Please design the closure for a syringe of light-curing dental paste. It is pulled off and pushed back by gloved fingers many times, and must keep light and dirt out; an airtight seal is not needed.

It fits the barrel's nose. From the Ø9.6 shoulder forward, the nose is 7 mm long and Ø7.4, narrowing 1° a side, with a chamfered end. A groove runs round it from 0.5 to 2.0 mm. Its floor is 0.15 mm deep from 0.9 to 1.2, and an 11° ramp climbs from there toward the mouth.

Pull-off should take 3 to 15 N. Trapped air must not push the cap back off. Use is at 4 to 30 °C. Quantity is 500,000 a year, and the moulds open straight.

A soft cup in black LDPE can snap on and also strip off its mould core, so a straight-pull injection mould is enough.

The skirt clears the nose by 0.1 mm a side. Three beads, each 30° long and centred 1.3 mm from the rim, do the holding. They reach 0.15 mm inside the nose's surface and rest on the groove's ramp, still sprung by 0.06 mm. That holds the rim on the shoulder and shuts out light, once a finger has pushed it home: the ramp's slope is under 0.2 and dry friction about 0.3, so the beads do not slide down it by themselves. Air leaves between the beads until the rim lands.

The cap is 15.8 mm long, which gives finger and thumb room, and tapers from Ø9.7 to Ø9 for draft. Walls are about 1 mm. Six shallow grooves, 0.2 mm deep, add grip and run out at the closed end, so they leave the mould.

I estimate 10 N to pull it off, but a dry nose at the tightest sizes may exceed 15 N, so this needs testing.

The part in CadQuery (millimetres):

```python
"""Cap. A soft cup whose beads click into the nose's groove and hold its rim on the shoulder. Origin: its mouth."""

import cadquery as cq
from math import atan, cos, degrees, radians, sin, tan

DRAFT = 1
FIT = 0.1  # widens the mouth, and sinks the beads and the gate's stub into the wall
LEAD_IN = 0.4  # chamfers
SCAR_D, SCAR_H = 0.9, 0.05  # what is left where the tunnel gate shears off
NOSE_D = 7.4
CAP_D, CAP_END_D, CAP_L = 9.7, 9, 15.8
CAP_END_R, CAP_RIM_R = 0.7, 0.2
GROOVES, GROOVE_R, GROOVE_DEPTH, GROOVE_FROM = 6, 0.7, 0.2, 2.8
GROOVE_TURN = -5  # first groove, in degrees from -Y towards -X
CAP_GATE = (10, -28)  # along, round
CAP_WALL = 1  # closed end
CAP_PLAY, CAP_GRIP = 0.1, 0.15  # a side: the skirt clears the nose, and its beads spring over it
BEADS, BEAD_ARC, BEAD_AT, BEAD_W, BEAD_LAND = 3, 30, 1.3, 1.6, 0.4  # the air leaves between them


def slope(angle):
    return tan(radians(angle))


def nose(along, out=0):
    """A point on the barrel's nose or so far outside it, from the shoulder."""
    return NOSE_D / 2 - along * slope(DRAFT) + out, along


def gate_scar(radius, along, turn):
    """The stub of a gate, on a wall of that radius."""
    return (
        cq.Workplane("YZ", origin=(radius - FIT, 0, along))
        .circle(SCAR_D / 2)
        .extrude(FIT + SCAR_H)
        .rotate((0, 0, 0), (0, 0, 1), -90 - turn)
    )


rim, end, depth = CAP_D / 2, CAP_END_D / 2, CAP_L - CAP_WALL
lean, crest = (rim - end) / CAP_L, nose(BEAD_AT, -CAP_GRIP)[0]
mid_x, mid_z = GROOVE_R * cos(radians(45)), GROOVE_R * sin(radians(45))

groove = (  # round-ended, and running out at the closed end
    cq.Workplane("XZ")
    .moveTo(0, -GROOVE_R)
    .threePointArc((mid_x, -mid_z), (GROOVE_R, 0))
    .lineTo(GROOVE_R, CAP_L)
    .threePointArc((mid_x, CAP_L + mid_z), (0, CAP_L + GROOVE_R))
    .close()
    .revolve(360, (0, 0, 0), (0, 1, 0))
    .rotate((0, 0, 0), (0, 1, 0), -degrees(atan(lean)))
    .translate((rim - GROOVE_FROM * lean + GROOVE_R - GROOVE_DEPTH, 0, GROOVE_FROM))
)

bead = (
    cq.Workplane("XZ")
    .polyline([
        nose(BEAD_AT - BEAD_W / 2, CAP_PLAY), nose(BEAD_AT, CAP_PLAY + FIT), nose(BEAD_AT + BEAD_W / 2, CAP_PLAY),
        (crest, BEAD_AT + BEAD_LAND / 2), (crest, BEAD_AT - BEAD_LAND / 2),
    ])
    .close()
    .revolve(BEAD_ARC, (0, 0, 0), (0, 1, 0))
)

cap = (
    cq.Workplane("XZ")
    .polyline([
        nose(0, CAP_PLAY + FIT), (rim, 0), (end, CAP_L), (0, CAP_L), (0, depth),
        nose(depth, CAP_PLAY), nose(LEAD_IN, CAP_PLAY),
    ])
    .close()
    .revolve(360, (0, 0, 0), (0, 1, 0))
    .faces(">Z").edges().fillet(CAP_END_R)
    .faces("<Z").edges(cq.selectors.RadiusNthSelector(-1)).fillet(CAP_RIM_R)
)
for i in range(GROOVES):
    cap = cap.cut(groove.rotate((0, 0, 0), (0, 0, 1), -90 - GROOVE_TURN + i * 360 / GROOVES))
for i in range(BEADS):
    cap = cap.union(bead.rotate((0, 0, 0), (0, 0, 1), -BEAD_ARC / 2 + i * 360 / BEADS))
cap = cap.union(gate_scar(rim - CAP_GATE[0] * lean, *CAP_GATE))

result = cap
```
